A moving saddle made of 15 mm aluminium plate must be able to hit a rubber buffer with the plate's end edge, but the buffer is 50 mm across and would fold round so thin an edge. Design the part that meets the buffer. Taking the buffer's axis as datum, the plate's edge is centred on it; the beam's surface lies 42.5 mm below, and a rail and a rack stand 40 mm to either side. The push reaches 20 kN. The buffer's face must not be cut. One goes on at each end of the saddle, making 200 a year.

A flat plate across the edge spreads the push. At 70 × 60 mm it covers the 50 mm buffer with room for it to bulge, stays 5 mm from rail and rack and 12.5 mm above the beam.

Only the middle 15 mm is backed by the saddle, so the plate bends over the edge. About 31% of the buffer's face lies beyond on each side, with its centre 7.3 mm out: 6.2 kN × 7.3 mm = 45 N m. Over 70 × 8²/6 mm³ that is 61 MPa. The plate's middle has more to bear: half the push acts 10.6 mm out and the edge, bearing evenly, answers it 3.75 mm out, so 10 kN × 6.9 mm = 69 N m. The countersinks leave about 530 mm³ there, which makes 130 MPa. Mild steel yields at 235 MPa, so it holds. On the aluminium edge the 20 kN gives only 19 MPa.

Two M6 screws, 44 mm apart, go into the edge. They only hold the plate in place, since the push clamps it. Their heads are countersunk flush, so they do not cut the rubber. The plate is sawn from bright bar, drilled in a jig and zinc plated.

CAD program (FreeCAD, mm):

```python
"""Striker plate. z is the buffer's axis and points to the buffer; y is upright on the machine."""

import FreeCAD as App
import Part
from FreeCAD import Vector


def row(count, pitch, middle=0):
    return [middle + (k - (count - 1) / 2) * pitch for k in range(count)]


CLEAR = {4: 4.5, 5: 5.5, 6: 6.6, 8: 9, 12: 14}
SUNK_HEAD = 2.24  # ISO 10642: head over thread diameter
STRIKER_W, STRIKER_H, STRIKER_T, STRIKER_SCREWS = 70, 60, 8, row(2, 44)


def countersunk(x, y, z, size, depth):
    """Cutter for a 90 degree countersunk hole, going down from z."""
    head = SUNK_HEAD * size / 2
    hole = Part.makeCylinder(CLEAR[size] / 2, depth, Vector(x, y, z - depth))
    sink = Part.makeCone(0, head, head, Vector(x, y, z - head))
    return hole.fuse(sink)


part = Part.makeBox(STRIKER_W, STRIKER_H, STRIKER_T, Vector(-STRIKER_W / 2, -STRIKER_H / 2, 0))
for x in STRIKER_SCREWS:
    part = part.cut(countersunk(x, 0, STRIKER_T, 6, STRIKER_T))

result = part.removeSplitter()
Part.show(result)
```
